- Closes one end of a hutch's roof at the ridge, in rain and sun. Each hutch has two, so 10,000 a year.
- Datum: the point where the undersides of the two roof sheets meet. Both slopes fall at 14°.
- The sheets are 6 mm thick. On them lie two cap boards, 18 mm thick, which reach 37 mm down each slope and meet in a plumb seam. Sheets and cap boards end in one flat face, and the block lies on it.
- On each slope a barge board begins 37 mm from the ridge, with its end square to the slope. It stands 6 mm proud of the flat face, and reaches from 6 mm below the sheet's underside to 16 above.
- The block carries no load but its own weight.

End grain and the ridge seam take up water, so the block covers the ends of both cap boards and of the sheets under them. Its top follows the cap's two slopes, and its shoulders are 83 mm apart.

The sides are square to the slopes, and the barge boards butt against them without a wedge-shaped gap. They lean in to a foot 58 mm wide. The block is 62 mm high and ends 22 mm below the barge boards' corners beside it.

It is 12 mm thick and stands 6 mm proud of the barge boards, so the joints need not be flush.

It is stained spruce with the grain upright, sawn and then routed to its outline. The sides are then only 14° off the grain, and no corner runs out to a feather edge. Glue and two brads hold it to the cap boards.

The part in OpenSCAD (millimetres):

```openscad
// Apex block. Its top follows the ridge boards, and its sides are square to the slopes.

$fn = 96;

THICK = 18;
PLY = 6;
PITCH = 14;
CAP = 37;
BLOCK_HEIGHT = 62;
BLOCK_THICK = 12;

top = (PLY + THICK) / cos(PITCH);
x = CAP * cos(PITCH) + (PLY + THICK) * sin(PITCH);
z = (PLY + THICK) * cos(PITCH) - CAP * sin(PITCH);
low = top - BLOCK_HEIGHT;
foot = x - (z - low) * tan(PITCH);

rotate([90, 0, 0])
    linear_extrude(height = BLOCK_THICK, center = true)
        polygon([[-foot, low], [foot, low], [x, z], [0, top], [-x, z]]);
```
